The door closes the rear of a toy quadcopter's battery bay. It opens without tools, dozens of times, and stays on the aircraft.

Datum: axis of a fixed 2.0 mm hinge bar below the bay; x across, y aft, z up along the bay's end face.
- The bar is free over 6.4 mm between two lugs, centred on x 0.
- Bay end face at y 1.2; opening 21 mm wide, z 2.7 to 11.6. The bay's floor is 0.9 mm thick. Between the lugs it is cut back to y −3, which leaves room for a hinge to turn.
- Cell: 20 x 8 mm, 10 g. In a 1 m fall it brings 0.1 J against the door. It needs air.
- Belly of the aircraft: underside at z 12.3, 0.9 mm thick. It has a slot 3.8 mm wide at x −10.1, with its rear edge at y 7.2.
- Keep clear of x > 12, where the battery plug hangs.
- Opening angle at least 120°, so that the cell slides out.
- The tool must open straight.
- 100,000 a year.

The latch has to flex at every opening, and the hinge's jaws when the door is snapped on, so the whole door is one polypropylene moulding.

The plate is 1.5 mm thick, stands 0.15 mm off the bay's end and has four slots for air. A fork 6 mm wide snaps on the bar: its bore is 2.2 mm and its mouth narrows to 1.6 mm. A heel below the axis meets the bay's floor at about 134° and stops the door there.

The latch is a beam along the top edge, 2.6 mm high and 4 mm deep, held at one end by a post. Its barb enters the belly's slot and stands 1.4 mm past the underside, because a hinge this narrow lets the door rock. Freeing it bends the beam by 1.4 mm over 14.6 mm, a strain of 1.5 × 2.6 × 1.4 / 14.6² = 2.6 %.

A stem brings an 8 x 9 mm thumb ledge down to the hinge's level, clear of the belly. Pushing it down frees the barb. As the ledge lies aft of the hinge, the same push swings the door open.

CAD program (CadQuery, mm):

```python
"""Battery door."""

import math
import cadquery as cq

WALL = 0.9
DRAFT, BOSS_DRAFT = 1, 0.75
BELLY = -8
BAY_W = 21
BAY_FLOOR = -17.1
BAY_LEAN = 4
HINGE_Z = -19.8
HINGE_R = 1.2
KNUCKLE_W = 6
JAW_BORE, JAW_NECK, JAW_CREST, JAW_TIP, JAW_BARB_W = 2.2, 1.6, -0.8, -1.5, 2.4
DOOR_T, DOOR_GAP, HEEL = 1.5, 0.15, 3.6
LATCH_ROOT, LATCH_Z, LATCH_H, LATCH_W, LATCH_STEM = 4.5, 9, 2.6, 4, 2.6
LATCH_BARB = 1.4
BARB_W = 2.5
LATCH_SLOT = 1
LEDGE = (8, 9, 1.5)  # it lies behind the hinge: a push down frees the barb, and then swings the door open


def lean(height, angle=DRAFT):
    return abs(height) * math.tan(math.radians(angle))


BAY_UNDER = BAY_FLOOR - WALL
DOOR_IN, DOOR_HALF, DOOR_LOW = HINGE_R + DOOR_GAP, BAY_W / 2 + WALL, BAY_UNDER - HINGE_Z + 0.1
DOOR_OUT = DOOR_IN + DOOR_T
LATCH_IN = DOOR_OUT + 0.2  # the latch stands clear of the door's plate
LATCH_OUT, LATCH_X = LATCH_IN + LATCH_W, LATCH_STEM / 2 - DOOR_HALF
BELLY_OVER_HINGE = BELLY - HINGE_Z + lean(LATCH_OUT, BAY_LEAN)  # at the latch, measured up the door
BARB_CREST = LATCH_OUT - 0.6


def door_knuckle():
    """A fork that snaps on the hinge bar, and the heel that stops the door."""
    bore, jaw, top = JAW_BORE / 2, JAW_BORE / 2 + WALL, DOOR_LOW + 0.5
    fork = (
        cq.Workplane("YZ")
        .polyline([(JAW_TIP, -jaw), (DOOR_IN, -jaw), (DOOR_IN, -HEEL), (DOOR_OUT, -HEEL), (DOOR_OUT, top), (DOOR_IN, top), (DOOR_IN, jaw), (JAW_TIP, jaw)])
        .close()
        .extrude(KNUCKLE_W / 2, both=True)
    )
    mouth = (
        cq.Workplane("YZ")
        .center(JAW_TIP, 0)
        .slot2D(-2 * JAW_TIP + JAW_BORE, JAW_BORE)
        .extrude(KNUCKLE_W, both=True)
    )
    drafted = (
        cq.Workplane("XZ", origin=(0, DOOR_OUT, 0))
        .rect(KNUCKLE_W, 3 * HEEL)
        .extrude(DOOR_OUT - JAW_TIP, taper=DRAFT)
    )
    window = cq.Workplane("XY").box(JAW_BARB_W, 2 * DOOR_OUT, JAW_BORE)  # the mould reaches the barbs through this window
    barb = (
        cq.Workplane("YZ")
        .polyline([(JAW_TIP, bore), (JAW_CREST, JAW_NECK / 2), (-0.2, bore)])
        .close()
        .extrude(JAW_BARB_W / 2, both=True)
    )
    return fork.cut(mouth).intersect(drafted).cut(window).union(barb).union(barb.mirror("XY"))


def barb_wedge(z, y_end):
    """The barb's plan, from z upward; it narrows outward, so that the mould's halves shut on a slope."""
    return (
        cq.Workplane("ZX", origin=(LATCH_X, LATCH_IN, z + 15))
        .rect(30, BARB_W)
        .extrude(y_end - LATCH_IN, taper=3)
    )


def latch_barb():
    top, crest = LATCH_Z + LATCH_H, BELLY_OVER_HINGE + LATCH_BARB
    return (
        cq.Workplane("YZ", origin=(LATCH_X, 0, 0))
        .polyline([(LATCH_IN, top - 0.2), (LATCH_OUT, top - 0.2), (LATCH_OUT, crest), (BARB_CREST, crest), (LATCH_IN, top)])
        .close()
        .extrude(BARB_W, both=True)
        .intersect(barb_wedge(LATCH_Z, LATCH_OUT))
    )


def latch_beam():
    """Post, beam and stem, drafted outward."""
    def outline(y, less):
        left, stem = -DOOR_HALF + less, LATCH_STEM - DOOR_HALF - less
        root, end = LATCH_ROOT + less, LATCH_ROOT + LATCH_STEM - less
        low, foot = DOOR_LOW + less, -LEDGE[2] / 2 + less
        under, top = LATCH_Z + less, LATCH_Z + LATCH_H - less
        points = [(root, low), (end, low), (end, top), (left, top), (left, foot), (stem, foot), (stem, under), (root, under)]
        return cq.Wire.makePolygon([cq.Vector(x, y, z) for x, z in points], close=True)
    solid = cq.Solid.makeLoft([outline(LATCH_IN, 0), outline(LATCH_OUT, lean(LATCH_W, BOSS_DRAFT))], True)
    return cq.Workplane(obj=solid)


def make_battery_door():
    """Upright, with its hinge on the x axis. The latch is a beam along its top edge; a stem brings its thumb ledge down clear of the belly."""
    top, stem = LATCH_Z + LATCH_H, LATCH_STEM - DOOR_HALF
    plate = (
        cq.Workplane("XZ", origin=(0, DOOR_OUT, 0))
        .polyline([(stem + 1.3, DOOR_LOW), (DOOR_HALF, DOOR_LOW), (DOOR_HALF, top), (LATCH_ROOT, top), (LATCH_ROOT, LATCH_Z - LATCH_SLOT), (stem + 1.3, LATCH_Z - LATCH_SLOT)])
        .close()
        .center(-0.8, 5.2)
        .rarray(2.5, 1, 4, 1)
        .slot2D(2.6, 1.2, 90)
        .extrude(DOOR_T)
    )
    root = (
        cq.Workplane("XZ", origin=(0, LATCH_IN, 0))
        .moveTo(LATCH_ROOT + LATCH_STEM / 2, (DOOR_LOW + top) / 2)
        .rect(LATCH_STEM, top - DOOR_LOW)
        .extrude(LATCH_IN - DOOR_OUT)
    )
    ledge = (
        cq.Workplane("ZX", origin=(LATCH_X, LATCH_IN, -LEDGE[2] / 2))
        .slot2D(LEDGE[0], LEDGE[2], 90)
        .extrude(LEDGE[1], taper=DRAFT)
    )
    return (
        plate.union(root)
        .union(latch_beam())
        .union(ledge)
        .union(latch_barb())
        .union(door_knuckle())
    )


result = make_battery_door()
```
